For working our transfer switch by hand, a loose handle with a 10 mm square goes into a socket at the front of the drive shaft. Design the socket.

Halfway through each stroke, springs throw the shaft on faster than a hand can follow. The socket must therefore turn freely through 90 degrees between driving one way and the other, or the handle would be snatched round.

The shaft's end is a recess 17.5 across and 16.5 deep. Its wall is cut away to two opposite fingers, 8.94 wide with parallel sides, between 17.5 and 21.94 diameter. Heights count from the recess floor, behind which the shaft has a 10 mm square bore. A cup keyed to the fingers covers them from height 7, with a 17.7 hole in its floor; discs in front of it have 17.7 holes. The socket has to stay in when the handle is pulled out.

Someone may haul on the 180 mm handle with 250 N. Indoors, lightly greased. Annual quantity 8,000.

Hauling gives 250 N x 0.18 m = 45 N m, and it has to pass from a square to two fingers within a 22 mm circle.

The socket is a 17.35 barrel that turns in the shaft's recess, with two lugs that reach out between the fingers. The lugs are shaped to leave 45 degrees of free turn either way from the middle. Their flanks are set 4.5 off the axis, half a finger's width, so they meet the fingers' sides flat and not on an edge. With the fingers' inner edges chamfered, each contact takes 45,000/(2 x 9.0) = 2,500 N on 2 x 6.8 mm, which is 184 MPa.

The lugs' necks are the weak spot. With sharp corners where they leave the barrel, and fingers without chamfers, they would be only 4.1 wide and see 440 MPa, and a sharp inside corner is where hardened steel cracks first. These four corners therefore have a radius of 0.3, which widens the necks to 4.7. The fingers would foul it, so the shaft's designer is asked for a chamfer of 0.5 along their inner edges. The force leans 45 degrees to the lug, so it pulls the neck with 1,770 N and bends it with 7.4 N m: 1,770/(4.7 x 6.8) + 7,400/(6.8 x 4.7²/6) = 350 MPa. So small a radius still raises that about 2.2 times at its surface, to 770 MPa. The socket is therefore ordered in a sintered nickel-molybdenum steel that reaches 900 MPa once hardened.

The lugs are 6.8 high and lie under the cup's floor with 0.2 play, so the socket cannot come out with the handle. The barrel carries on through the discs to the front.

The square is 10.1 across and 13.5 deep. Its corners are rounded 0.5, so a handle with sharp edges would foul them by 0.14 and not go in. Corners of 0.15 would let it in, but start cracks in the hardened steel, so the handle's designer is asked for chamfers of 0.5 along its edges. A floor 3 thick keeps the handle out of the shaft's own bore, where it could bypass the free play.

Sintering presses the blind square and the lugs to shape without cutting. The steel is then hardened, for the pressure on the lugs and the wear of a loose handle.

CAD program (CadQuery, mm):

```python
"""Handle socket. Takes the handle's 10 mm square. Its lugs push the shaft's fingers up to dead centre; from there the snap springs throw the shaft ahead of the hand."""

import math
import cadquery as cq

PLAY = 0.2  # round moulded and stamped pieces
SIDES = (1, -1)
SQUARE = 10
DRIVE_HEAD = 22
DRIVE_SHAFT_ENDS = (-7, 76.5)
SOCKET, SOCKET_PLAY, SOCKET_Z, SOCKET_FLOOR, FINGER, HANDLE_PLAY = 17.5, 0.15, 60, 3, 9, 90  # the handle's socket turns freely so far between the shaft's two fingers
CAM_FLOOR = 67
NECK_ROOT = 0.3  # inside radius where the lugs leave the barrel; the fingers' inner edges need a chamfer of 0.5 to clear it


def polar(radius, angle, centre=(0, 0)):
    return (centre[0] + radius * math.cos(math.radians(angle)), centre[1] + radius * math.sin(math.radians(angle)))


def row(count, pitch):
    return [(k - (count - 1) / 2) * pitch for k in range(count)]


high, apex, reach = DRIVE_SHAFT_ENDS[1] - SOCKET_Z, FINGER / 2 / math.cos(math.radians(HANDLE_PLAY / 2)), DRIVE_HEAD / 2
lug_height = CAM_FLOOR - PLAY - SOCKET_Z

lugs = cq.Workplane("XY")
for s in SIDES:
    lugs = lugs.polyline([(0, s * apex), *(polar(reach, s * 90 + a, (0, s * apex)) for a in row(2, 180 - HANDLE_PLAY))]).close()
lugs = lugs.extrude(lug_height).intersect(cq.Workplane("XY").circle(reach).extrude(lug_height))

half = SQUARE / 2 + 0.05
pocket = (
    cq.Workplane("XY", origin=(0, 0, SOCKET_FLOOR))
    .rect(2 * half, 2 * half)
    .extrude(high - SOCKET_FLOOR)
    .edges("|Z")
    .fillet(0.5)  # the handle's edges need chamfers as large
    .faces("<Z")
    .edges()
    .fillet(0.3)
)

socket = cq.Workplane("XY").circle((SOCKET - SOCKET_PLAY) / 2).extrude(high).union(lugs)
necks = cq.selectors.BoxSelector((-FINGER / 2, -SOCKET / 2, 0), (FINGER / 2, SOCKET / 2, high))  # leaves out the lugs' outer edges
socket = socket.edges("|Z").edges(necks).fillet(NECK_ROOT).cut(pocket)

result = socket
```
